Needed: a short shaft that carries a mitre gear at one end, in oil, and a drive hub at the other, in the dry. Each robot wrist has two, so 2,000 a year. Positions are in mm from the gear's cone apex.
- Mitre gear, bore 12, at 23–42, with a 1 mm shim behind it. It is put in from inside the housing; the shaft enters it from outside.
- Two ball bearings, 15 x 35 x 11, at 44–55 and 82–93, in one plain bore.
- Lip seal for a 15 mm shaft at 95–102.
- Belt pulley or reducer hub, bore 12, at 106–126. Both hubs have keyways for 4 x 4 x 16 keys.
- A cover lies at 132.
- 10.5 N m at peak, up to 4,300 rpm, belt pull up to 600 N.
- The outer bearing and the seal go on from the hub's end.

I turn it from C45 bar: the steps rule out plain shafting, and C45 can be induction-hardened just where the seal runs.

The shaft is 110 mm long. A collar of 20 mm between the bearings keeps them 27 apart, and the 15 mm journals lie on either side of it. Both ends drop to 12 for the hubs, each with a keyway and a circlip groove.

The outer bearing has to pass the seal's land, so that land is ground to 14.9. It then neither grips the bearing nor gets scored by it. A 20° lead-in from 13.4 lets the seal's lip ride up without folding.

The belt pulls at 116, 28.5 mm outside the middle of the outer bearing. Bending there is 600 x 28.5 = 17 N m, or 52 MPa in the 15 mm journal. Under the keyways 9.5 mm is left, and 10.5 N m gives 62 MPa of shear.

The model, in build123d:

```python
"""Long cross shaft."""

import math
from collections import namedtuple
from build123d import *

X = Vector(1, 0, 0)
Z = Vector(0, 0, 1)
CENTRE = [(0, 0)]
PITCH = {3: 0.5, 4: 0.7, 5: 0.8, 6: 1, 8: 1.25, 10: 1.5, 12: 1.75, 16: 2, 20: 2.5}
LAND = {d: d - 0.1 for d in (15, 25, 28, 45)}  # a lip seal's land is hardened and plunge-ground under size, so that bearings pass over it
OIL_PLUG, PORT_THREAD = (12, 1.5, 10, 6), 15  # DIN 906 M12 x 1.5: thread, pitch, length, socket
KEY = (4, 4, 16, 2.5, 1.8)
GEAR_FRONT = 23
GEAR_SHOULDER = 43
FIRST_BEARING = 44
OUTER_PULLEY = 106
PULLEY_WIDTH = 20
LONG_MOUTH = 102
SEAL_ROOM = 9
Turned = namedtuple("Turned", "outer inner grooves inner_grooves keys holes", defaults=((),) * 5)
SHAFT_CLIP = {12: (1, 11.5, 1.1), 25: (1.2, 23.9, 1.3), 40: (1.75, 37.5, 1.85), 45: (1.75, 42.5, 1.85), 55: (2, 52, 2.15)}  # DIN 471: thickness, groove, its width


def steps(z, *lengths, edge=0.5, lead_in=None):
    """A stepped contour from z through each (diameter, up to z), chamfered at both ends and at the top of the diameter lead_in; a bore's edge is negative."""
    points, c = [], abs(edge)
    for d, to in lengths:
        points += [(d, z), (d, to - c), (d - 2 * edge, to)] if d == lead_in else [(d, z), (d, to)]
        z = to
    (d0, z0), (d1, z1) = points[0], points[-1]
    return [(d0 - 2 * edge, z0), (d0, z0 + c), *points[1:-1], (d1, z1 - c), (d1 - 2 * edge, z1)]


def clip_seat(d, z, way, table=SHAFT_CLIP):
    """The groove of a circlip that bears on the face at z and lies on that side of it."""
    return (table[d][1], *sorted((z, z + way * table[d][2])))


def seal_lead(contour, d, small):
    """The contour with a 20 degree lead-in, from the diameter small, at the upper end of that seal's land."""
    k = max(k for k, (size, _) in enumerate(contour) if size == LAND[d])
    z = contour[k][1]
    return [*contour[:k], (LAND[d], z - round((LAND[d] - small) / 2 / math.tan(math.radians(20)), 1)), (small, z), *contour[k + 1:]]


def cross_shaft(mouth, pulley):
    """Gear, bearing, the collar that keeps the bearings apart, bearing and seal, pulley."""
    end = pulley + PULLEY_WIDTH
    contour = steps(GEAR_FRONT - 3, (12, GEAR_SHOULDER), (15, FIRST_BEARING + 11), (20, mouth - SEAL_ROOM - 11), (15, mouth - SEAL_ROOM), (LAND[15], pulley), (12, end + 4))
    return Turned(seal_lead(contour, 15, 13.4), grooves=[clip_seat(12, GEAR_FRONT, -1), clip_seat(12, end, 1)], keys=[GEAR_FRONT + 10, pulley + 10])


LONG_CROSS_SHAFT = cross_shaft(LONG_MOUTH, OUTER_PULLEY)
CUT = Mode.SUBTRACT


def pad(plane, face, z0, z1, mode=Mode.ADD):
    return extrude(plane.offset(z0) * face, amount=z1 - z0, dir=plane.z_dir, mode=mode)


def circles(d, spots=CENTRE):
    with BuildSketch(mode=Mode.PRIVATE) as sketch:
        with Locations(*spots):
            Circle(d / 2)
    return sketch.sketch


def outline(corners, r=0):
    with BuildSketch(mode=Mode.PRIVATE) as sketch:
        with BuildLine():
            Polyline(*corners, close=True)
        make_face()
        if r:
            fillet(sketch.vertices(), r)
    return sketch.sketch


def boss(plane, d, z0, z1, mode=Mode.ADD, spots=CENTRE):
    return pad(plane, circles(d, spots), z0, z1, mode)


def spin(profile, plane=Plane.XY, mode=Mode.ADD):
    """Revolves a closed profile of (diameter, z) about the plane's z axis."""
    with BuildSketch(Plane(plane.origin, plane.x_dir, -plane.y_dir), mode=Mode.PRIVATE) as sketch:
        add(outline([(d / 2, z) for d, z in profile]))
    return revolve(sketch.sketch, Axis(plane.origin, plane.z_dir), mode=mode)


def solid(profile):
    """Closes a profile along the axis."""
    return [(0, profile[0][1]), *profile, (0, profile[-1][1])]


def core_depth(holes):
    return holes.depth + 3 * PITCH[holes.d]


def cut_away(rooms):
    add([one for room in rooms for one in room.solids()], mode=CUT)


def hole_steps(holes):
    """Diameter and depth of each step of a hole."""
    yield holes.d, PORT_THREAD if holes.kind == "port" else holes.depth
    if holes.kind == "port":
        yield holes.d - OIL_PLUG[1], holes.depth
    if holes.kind == "tap":
        yield round(holes.d - PITCH[holes.d] + 0.01, 1), core_depth(holes)
    if holes.sink:
        yield holes.sink


def drill(*patterns):
    cut_away([boss(holes.seat, d, -depth, 1, Mode.PRIVATE, holes.spots) for holes in patterns for d, depth in hole_steps(holes)])


def key_outline(key):
    with BuildSketch(mode=Mode.PRIVATE) as sketch:
        SlotOverall(key[2], key[0])
    return sketch.sketch


def key_floor(d, z, key=KEY):
    return Plane((d / 2 - key[3], 0, z), Z, X)


def diameter_at(contour, z):
    return next(a[0] for a, b in zip(contour, contour[1:]) if a[1] <= z < b[1])


def turn(piece):
    spin([*piece.outer, *piece.inner[::-1]] if piece.inner else solid(piece.outer))
    for d, z0, z1 in piece.grooves:
        spin([(d, z0), (d + 8, z0), (d + 8, z1), (d, z1)], mode=CUT)
    for d, z0, z1 in piece.inner_grooves:
        boss(Plane.XY, d, z0, z1, CUT)
    for z in piece.keys:
        pad(key_floor(diameter_at(piece.outer, z), z), key_outline(KEY), 0, KEY[1], CUT)
    drill(*piece.holes)


piece = LONG_CROSS_SHAFT

with BuildPart() as part:
    turn(piece)

result = part.part
```
